Datum: motor axis and the handle's seam plane; x rearward, z up. Sizes in mm.

- Closes the D-handle of a wet tile saw, on the blade's side.
- The fixed half's outer edge runs through (-39, 19), (-24.5, 53), (4.5, 93.5), (30, 108), (76, 85.5), (123.5, 29), (79, -11.5), (44, -19); its inner edge through (2, 28), (3, 47), (17, 75), (55, 54.5), (90, 26), (69, 8.5), (43, -1.5).
- That half has a lip 1.5 high, set 1.3 inside the edge, and is 16.5 deep.
- Four 3.9 tapping screws reach 12 past the seam at (-15.5, 48), (39, 96), (79, 62), (84, 3).
- Switch: 8 past the seam, centre (32, 84), sloping 30 degrees down rearward; 11 lock button at (26, 84); trigger 14 wide.
- Capacitor: 18 x 9, 7.5 past the seam, centre (62, 70), on the same slope.
- The motor's 104 x 85 barrel crosses the handle's two feet. On top of it, in the front foot, stands a screw lug 12.1 wide, with a round top about (0, 51).
- 200 N on the grip, wet gloves.
- 30,000 yearly.

The cover matches the fixed half: 16.5 mm deep at its crown, which makes a 33 mm grip, with a 2.5 mm wall. It is moulded in PA6-GF30, which is stiff enough for the hand's load and insulates.

A rebate 1.7 mm deep fits over the 1.5 mm lip. The 0.2 mm to spare lets the outer edges close first, and the overlap makes a longer way in for water.

The screws come from the other side into blind holes, 3.3 mm wide and 13 mm deep, in bosses. No screw hole opens toward the blade and its spray.

Notched ribs hold the switch and the capacitor from this side. The button gets an 11.8 mm hole, and the trigger a window with 0.3 mm at its side. The feet are cut away to clear the barrel and its lug. Eleven grooves, 0.7 mm deep, run across the grip for wet gloves. All of it opens in a plain two-plate mould, gated on the seam where the mark is hidden.

The model, in FreeCAD:

```python
"""Handle cover. y runs along the motor's axis, away from the blade; the seam lies at y = 77."""

import FreeCAD as App
import Part
from FreeCAD import Vector
from math import cos, radians, sin, sqrt, tan

DRAFT = 1
JOINT_Y = 60
LUG_W = 11.5
TOP_SCREW = (0, 51)
BARREL_R = 50
BARREL_H = 85
PAD_W = 104
PAD_H = 42
PAD_R = 8
WALL = 2.5
HANDLE_Y, HANDLE_HALF, LIP_H = 77, 16.5, 1.5
HANDLE_ROWS = [  # its outer and inner edge, from the front strut over the grip to the lower arm
    ((-39, 19), (2, 28)), ((-33.5, 35), (2.5, 37)), ((-24.5, 53), (3, 47)), ((-10, 76), (4.5, 62)), ((4.5, 93.5), (8, 71)),
    ((17, 104), (12.5, 74.5)), ((30, 108), (17, 75)), ((43, 106), (23, 73)), ((57, 98.5), (36, 65.5)), ((76, 85.5), (55, 54.5)),
    ((95, 71), (72, 44.5)), ((112, 56), (83, 38)), ((121, 43), (88.5, 32.5)), ((123.5, 29), (90, 26)), ((118.5, 15.5), (87.5, 18.5)),
    ((102, 1.5), (81, 13)), ((79, -11.5), (69, 8.5)), ((61, -20), (56, 3.5)), ((44, -19), (43, -1.5))]
GRIP_AT, GRIP_ANGLE = (25, 72), -30  # the grip's underside, at the trigger
GRIP_LINES, GRIP_FIRST, GRIP_STEP, GRIP_SLANT = 11, (55, 76.5), (4.5, -3.2), 29
HANDLE_SCREWS = [(-15.5, 48), (39, 96), (79, 62), (84, 3)]
TRIGGER_U = -1
TRIGGER_L = 25
TRIGGER_W = 14
BUTTON = (-5, 11)
BUTTON_D = 11
SWITCH, SWITCH_AT = (36, 14, 16), (0, 13.5)  # along the grip, into it, across
CAPACITOR, CAPACITOR_AT = (18, 9, 15), (33, 17)


def line(a, b):
    return Part.LineSegment(a, b).toShape()


def arc(a, middle, b):
    return Part.Arc(a, middle, b).toShape()


def prism(outline, y0, y1, draft=DRAFT):
    """An outline drawn from y0 to y1, narrowing by its draft."""
    wire = outline.translated(Vector(0, y0, 0))
    if not draft:
        return Part.Face(wire).extrude(Vector(0, y1 - y0, 0))
    small = outline.makeOffset2D(-abs(y1 - y0) * tan(radians(draft)), join=2).Wires[0]
    return Part.makeLoft([wire, small.translated(Vector(0, y1, 0))], True, True)


def pin(at, d, y0, y1, draft=DRAFT):
    """A round boss or core pin of diameter d at y0, narrowing toward y1."""
    base, way, length = Vector(at[0], y0, at[1]), Vector(0, y1 - y0, 0), abs(y1 - y0)
    if not draft:
        return Part.makeCylinder(d / 2, length, base, way)
    return Part.makeCone(d / 2, d / 2 - length * tan(radians(draft)), length, base, way)


def pad(at, length, width, angle=0):
    a = radians(angle)
    c = Vector(at[0], 0, at[1])
    u = Vector(cos(a), 0, sin(a)) * (length / 2)
    v = Vector(-sin(a), 0, cos(a)) * (width / 2)
    return Part.makePolygon([c - u - v, c + u - v, c + u + v, c - u + v, c - u - v])


def on_grip(u, n):
    """(x, z) of a place u along the grip and n into it."""
    a = radians(GRIP_ANGLE)
    return GRIP_AT[0] + u * cos(a) - n * sin(a), GRIP_AT[1] + u * sin(a) + n * cos(a)


def barrel_section(grow):
    """The motor barrel's outline: two arcs and the pads for the brushes."""
    rise = BARREL_R - BARREL_H / 2
    x, z, r = PAD_W / 2 + grow, PAD_H / 2 + grow, PAD_R + grow

    # the fillet between the barrel's upper arc and the pad
    fillet = 3 - grow
    center = Vector(sqrt((BARREL_R + grow + fillet) ** 2 - (z + fillet + rise) ** 2), 0, z + fillet)
    inward, down = (Vector(0, 0, -rise) - center).normalize(), Vector(0, 0, -1)

    upper = [
        center + inward * fillet,
        center + (inward + down).normalize() * fillet,
        center + down * fillet,
        Vector(x - r, 0, z),
        Vector(x - r + r * cos(radians(45)), 0, z - r + r * sin(radians(45))),
        Vector(x, 0, z - r),
    ]
    lower = [Vector(p.x, 0, -p.z) for p in upper]
    bottom = Vector(0, 0, -BARREL_H / 2 - grow)

    edges = []
    for s in (1, -1):
        a, b = [p * s for p in upper], [p * s for p in lower]
        edges += [
            arc(a[0], a[1], a[2]),
            line(a[2], a[3]),
            arc(a[3], a[4], a[5]),
            line(a[5], b[5]),
            arc(b[5], b[4], b[3]),
            line(b[3], b[2]),
            arc(b[2], b[1], b[0]),
            arc(b[0], bottom * s, a[0] * -1),
        ]
    return Part.Wire(edges)


def lug_section(at, width, foot):
    """An upright lug with a round top about its screw."""
    x, z, r = at[0], at[1], width / 2
    right, left = Vector(x + r, 0, z), Vector(x - r, 0, z)
    down = Vector(0, 0, -foot)
    return Part.Wire([
        arc(right, Vector(x, 0, z + r), left),
        line(left, left + down),
        line(left + down, right + down),
        line(right + down, right),
    ])


def handle_edges(inset):
    """The handle's rows, moved in by inset."""
    points = [[Vector(x, 0, z) for x, z in row] for row in HANDLE_ROWS]
    rows = []
    for i, row in enumerate(points):
        moved = []
        for k, sign in ((0, 1), (1, -1)):
            here, way = row[k], Vector(0, 0, 0)
            if i > 0:
                way = way + (here - points[i - 1][k]).normalize()
            if i < len(points) - 1:
                way = way + (points[i + 1][k] - here).normalize()
            moved.append(here + Vector(way.z, 0, -way.x).normalize() * (inset * sign))
        rows.append(moved)
    return rows


def handle(side, inset=0, past=0):
    """Half of the handle, on the blade's side (-1) or the far one (1); with inset, its room, which reaches past the seam."""
    foot, rise, sections = Vector(0, HANDLE_Y - side * past, 0), Vector(0, side * (HANDLE_HALF - inset + past), 0), []
    for a, b in handle_edges(inset):
        lean = (b - a).normalize() * 0.5
        poles = [a, a + lean + rise * 1.1, a + lean * 2 + rise * 1.05, b - lean * 2 + rise * 1.05, b - lean + rise * 1.1, b]
        crown = Part.BezierCurve()
        crown.setPoles([foot + p for p in poles])
        sections.append(Part.Wire([crown.toShape(), line(foot + b, foot + a)]))
    return Part.makeLoft(sections, True, False, False, 8)


def seam_step(inset, depth):
    """The seam's face, drawn toward the blade: the fixed half's lip or the cover's rebate."""
    seam = min(handle(1, inset).Faces, key=lambda f: f.CenterOfMass.y)
    return seam.extrude(Vector(0, -depth, 0))


def trigger_window(side):
    return prism(pad(on_grip(TRIGGER_U, -4), TRIGGER_L + 0.9, 19, GRIP_ANGLE), HANDLE_Y - side * 3, HANDLE_Y + side * (TRIGGER_W / 2 + 0.3))


def cradles(side):
    """Notched ribs that hold the switch and the capacitor."""
    ribs = []
    for (long, high, wide), (u, n), places in ((SWITCH, SWITCH_AT, (-15.3, 13.3)), (CAPACITOR, CAPACITOR_AT, (-5, 5))):
        root, top = HANDLE_Y + side * HANDLE_HALF, HANDLE_Y + side * (wide / 2 - 3)
        notched = [prism(pad(on_grip(u + du, n), 1.7, high + 4.5, GRIP_ANGLE), root, top, 0.6) for du in places]
        backing = prism(pad(on_grip(u, n + high / 2 - 1.5), long + 4.5, 1.7, GRIP_ANGLE), root, top, 0.6)
        pocket = prism(pad(on_grip(u, n), long + 0.2, high + 0.2, GRIP_ANGLE), HANDLE_Y, HANDLE_Y + side * wide / 2, 0)
        ribs.append(backing.multiFuse(notched).removeSplitter().cut(pocket))
    return ribs


def grip_lines(side):
    """Shallow grooves that follow the grip's crown."""
    center = Vector(0, HANDLE_Y + side * (HANDLE_HALF - 0.7 - 70), -0.7)
    ring = Part.makeCylinder(74, 1.4, center).cut(Part.makeCylinder(70, 1.4, center))
    groove = ring.common(Part.makeBox(36, 12, 2, Vector(-18, HANDLE_Y + side * HANDLE_HALF - 6, -1)))
    groove = groove.rotated(Vector(0, 0, 0), Vector(0, 1, 0), -GRIP_SLANT)
    return [groove.translated(Vector(GRIP_FIRST[0] + i * GRIP_STEP[0], 0, GRIP_FIRST[1] + i * GRIP_STEP[1])) for i in range(GRIP_LINES)]


def saddle():
    """What the cover leaves free for the barrel and the top lug."""
    return [
        prism(barrel_section(0.5), HANDLE_Y + 3, JOINT_Y),
        prism(lug_section(TOP_SCREW, LUG_W + 1.1, 12), HANDLE_Y + 3, JOINT_Y),
        prism(pad((7, TOP_SCREW[1] - 2), 14, 16.6), HANDLE_Y + 3, JOINT_Y),
    ]


face = HANDLE_Y - HANDLE_HALF
room = handle(-1, WALL, 2).cut(cradles(-1))
room = room.cut([pin(at, 8.4, face, HANDLE_Y) for at in HANDLE_SCREWS])
rebate = seam_step(1.05, LIP_H + 0.2).cut([pin(at, 8.3, HANDLE_Y - 3, HANDLE_Y + 1, 0) for at in HANDLE_SCREWS])

cover = handle(-1).cut(room)
cover = cover.cut(rebate)
cover = cover.cut([*saddle(), trigger_window(-1), *grip_lines(-1)])
cover = cover.cut(pin(on_grip(*BUTTON), BUTTON_D + 0.8, face - 1, face + 6, 0))
cover = cover.cut([pin(at, 3.3, HANDLE_Y, HANDLE_Y - 13, 0.55) for at in HANDLE_SCREWS])

result = cover
Part.show(result)
```
